The electronics on top of a small walking robot need a cover against fingers and knocks. Heights count from the deck's top face, radii from its centre.
- Lower edge 4 mm above the deck, to take a self-adhesive rubber trim made for 1.5 mm sheet.
- Six brackets, every 60°, hold M3 nuts 10.5 mm up, against the inside of the wall at radius 110 mm. Their faces lean inward by 3° and can be set in or out by 0.7 mm.
- The widest contents are a circuit board's corners, at radius 107.3 and 9.6 mm up. Wires arch over the battery.
- Leg screws outside the cover stay reachable: keep within radius 130. Top at most 150 mm up.
- A radio works inside.
- Indoor use. One a year.

A radio inside rules out metal, and a one-piece shell this size suits vacuum forming: white ABS sheet drawn over a single raised tool. A hemisphere of 111 mm radius has no corners where the sheet would thin most. It stands on a short skirt with 3° of draft, which releases the tool and matches the brackets. The wall passes the board's corners with about 2.7 mm to spare as drawn and 2.1 mm once the ABS has shrunk, and the top is 126 mm above the deck.

I start from 2.4 mm sheet and count on a 1.4 mm wall, which suits the trim. The shell has 2.2 times the area of its footprint, so that wall depends on sheet drawn in from around the tool. The first one has to be measured, and if its wall is too thin, the next starts from thicker sheet. The tool sets the inside, whatever the wall. There the ABS shrinks by about 0.5%, or 0.55 mm in radius, which the adjustable brackets take up.

Six 3.6 mm holes are drilled in a jig, square to the skirt and 6.5 mm above the edge.

The model, in FreeCAD:

```python
"""Dome. Its lower edge is on z = 0, 4 mm above the deck."""

from math import cos, radians, sin, tan
import FreeCAD as App
import Part
from FreeCAD import Vector

LEGS = 6
DOME_R = 111
DOME_T = 1.4  # after drawing
DOME_CENTRE = 11  # above its rim
DOME_DRAFT = 3
DOME_SCREW_Z = 6.5  # above the rim
DOME_CLEAR = 3.6


def dome_radius(radius, z):
    """Radius at height z of the skirt that runs tangent from a sphere of this radius."""
    return radius / cos(radians(DOME_DRAFT)) + (DOME_CENTRE - z) * tan(radians(DOME_DRAFT))


def dome_section(radius, bottom=0):
    """Half section of a hemisphere on a drafted skirt."""

    def on_arc(angle):
        return Vector(radius * cos(radians(angle)), 0, DOME_CENTRE + radius * sin(radians(angle)))

    top = Vector(0, 0, DOME_CENTRE + radius)
    tangent = on_arc(DOME_DRAFT)
    lines = Part.makePolygon([top, Vector(0, 0, bottom), Vector(dome_radius(radius, bottom), 0, bottom), tangent])
    arc = Part.Arc(tangent, on_arc((DOME_DRAFT + 90) / 2), top).toShape()
    return Part.Face(Part.Wire(lines.Edges + [arc]))


origin, axis = Vector(0, 0, 0), Vector(0, 0, 1)
outside, inside = dome_section(DOME_R), dome_section(DOME_R - DOME_T)
dome = outside.revolve(origin, axis, 360).cut(inside.revolve(origin, axis, 360))

# screw holes, square to the drafted skirt
outward = Vector(cos(radians(DOME_DRAFT)), 0, sin(radians(DOME_DRAFT)))
start = Vector(dome_radius(DOME_R, DOME_SCREW_Z), 0, DOME_SCREW_Z) + outward * DOME_T
hole = Part.makeCylinder(DOME_CLEAR / 2, 3 * DOME_T, start, outward * -1)
DOME_HOLES = [hole.rotated(origin, axis, 360 / LEGS * k) for k in range(LEGS)]

result = dome.cut(DOME_HOLES)
Part.show(result)
```
